Each compression spring in a switch mechanism pushes against a swivelling cross-bar, and its guide rod slides through that bar as the spring shortens. Please design the bar; one design serves all three springs, 2400 a year.

Datum is the point where the rod's axis crosses the bar's. The bar swings in 12 mm holes in two plates. The rear plate, 6 thick, has its inner face at 52 from the datum; the front one, 4 thick, at 40 on the other side. The rod is 11.9 across. The spring bears on a loose washer, 37 across, 13 bore and 3 thick, whose far face must lie 11 from the datum.

The strongest spring reaches 2.4 kN. For service, a 4 mm pin must lock bar and rod together, square to both.

It is a round bar with two pivots, so turning suits it, with one milled flat. Free-cutting steel, zinc plated, will do at these stresses.

The body is 22 across and 91.6 long, which leaves 0.4 of end play between the plates. The pivots are 11.95 across and 5 long. A flat at 8 from the axis puts the washer's far face at 11; it is 40 long, so the 37 washer lies wholly within its length.

The rod's 12 mm hole takes the middle out of the bar, just where it bends most. With 2.4 kN on one point the moment is about 57 Nm, and the metal left beside the holes sees some 240 MPa. The washer spreads the load, so the real figure is lower.

A 4.2 cross hole through the same centre takes the locking pin.

The model, in CadQuery:

```python
"""Trunnion. The origin lies on the cross hole, which runs along x. With the switch in its earthed position, the hole for the locking pin lines up with the rod's."""

import cadquery as cq

PLAY = 0.2  # beside what turns on a pin
REAR_PLATE_Y = 46
FRONT_PLATE_Y = -52
REAR_T = 6
TRUNNION_D = 22
TRUNNION_FLAT = 40
REAR_FACE_Y = REAR_PLATE_Y - REAR_T
PLATE_GAP = REAR_FACE_Y - FRONT_PLATE_Y
SPRING_Y = -12
SEAT = 11
SEAT_T = 3
CAGE_HOLE = 4.2  # in rods and trunnions: a 4 mm pin cages each spring while the front plate is off

# a stepped shaft, with a chamfer at each end
trunnion = (
    cq.Workplane("XY", origin=(0, 0, SPRING_Y - REAR_FACE_Y + PLAY - 5))
    .circle(11.95 / 2)
    .extrude(5)
    .faces(">Z")
    .workplane()
    .circle(TRUNNION_D / 2)
    .extrude(PLATE_GAP - 2 * PLAY)
    .faces(">Z")
    .workplane()
    .circle(11.95 / 2)
    .extrude(5)
    .faces("<Z or >Z")
    .edges()
    .chamfer(0.5)
)

flat = (
    cq.Workplane("XY")
    .box(12 - (SEAT - SEAT_T), 24, TRUNNION_FLAT, centered=(False, True, True))
    .translate((SEAT - SEAT_T, 0, 0))
)
cross_hole = cq.Workplane("YZ").circle(12 / 2).extrude(12, both=True)
cage_hole = cq.Workplane("XZ").circle(CAGE_HOLE / 2).extrude(12, both=True)

result = trunnion.cut(flat).cut(cross_hole).cut(cage_hole)
```
